This part stands between a vacuum chamber and its deck, at three places 123 mm from the chamber's vertical axis. It carries the chamber, and it must hold it if the turbo pump below seizes.

The deck member under it is aluminium profile 30 mm wide, with a slot along the tangent for M8 sliding nuts. The flat underside of the chamber's lug is 47 mm above the deck. The lug is 8 mm thick and has two 10 mm holes, 14 mm either side of the pedestal's centre along the tangent. Toward the axis, the rim of the pump's flange is 21.5 mm from that centre.

A seized rotor gives 2 kN m. The worst pedestal then takes 6.1 kN along the tangent and 2.0 kN across it, at the lug. The weight is small beside that. In a bake the lug may reach 150 °C, and little of that heat should go into the deck. Yearly need: 120.

The seized rotor sets the shape. Its 6.1 kN acts 47 mm above the deck and tries to tip the pedestal with 287 N m. A 20 mm square block on one central screw would have a 10 mm lever, and that M8 would see 29 kN, or 780 MPa.

So the block is 50 mm wide along the pull, with two screws 28 apart. About its edge the far screw then takes 287 x 0.039/(0.039² + 0.011²) = 6.8 kN. The 2.0 kN across adds about 4.8, which makes 320 MPa over 36.6 mm². Whether screws and slot lips hold that is to be tested.

Along the slot only friction holds the block, but it acts on both faces of the slot lips: under the block, and on the sliding nuts, which the screws drag along. Two stainless M8 tightened to about 12 kN each grip with 2 x 2 x 12 x 0.2 = 9.6 kN, against 6.4 from the 6.1 and the 2.0 together. The block may slip by up to a millimetre before the screws meet their holes and the nuts join in. The test is to cover this grip too. Should the lips give way in it, the screws must go right through the profile, with their nuts on a steel plate beneath. That would change the deck and its screws, not the pedestal, whose 9 mm holes take the longer M8 as they are.

Across the pull it is 20 mm thick, which sits on the 30 mm profile and clears the pump's flange by 11.5.

It is 20 x 50 stainless bar, sawn to 47 and drilled through twice at 9 mm for M8. Aluminium would lead about twelve times as much bake heat into the deck.

The part in FreeCAD (millimetres):

```python
"""Pedestal. Three of these carry the chamber, and lead the torque of a seized pump into the deck."""

import FreeCAD as App
import Part
from FreeCAD import Vector

CLEAR = {4: 4.5, 5: 5.5, 6: 6.6, 8: 9}  # clearance holes, ISO 273
SHELL_Z = 962
PLATE_T = 7
BAR = 30
TOP_Z = 885
DECK = TOP_Z + BAR / 2
BLOCK = 20
LUG_T = 8
PEDESTAL_W = 50
PEDESTAL_PITCH = 28
LUG_Z = SHELL_Z - PLATE_T - LUG_T
PEDESTAL_H = LUG_Z - DECK
PEDESTAL_HOLES = [Vector(0, -PEDESTAL_PITCH / 2, 0), Vector(0, PEDESTAL_PITCH / 2, 0)]

part = Part.makeBox(BLOCK, PEDESTAL_W, PEDESTAL_H, Vector(-BLOCK / 2, -PEDESTAL_W / 2, 0))
for p in PEDESTAL_HOLES:
    part = part.cut(Part.makeCylinder(CLEAR[8] / 2, PEDESTAL_H + 2, p - Vector(0, 0, 1)))

result = part
Part.show(result)
```
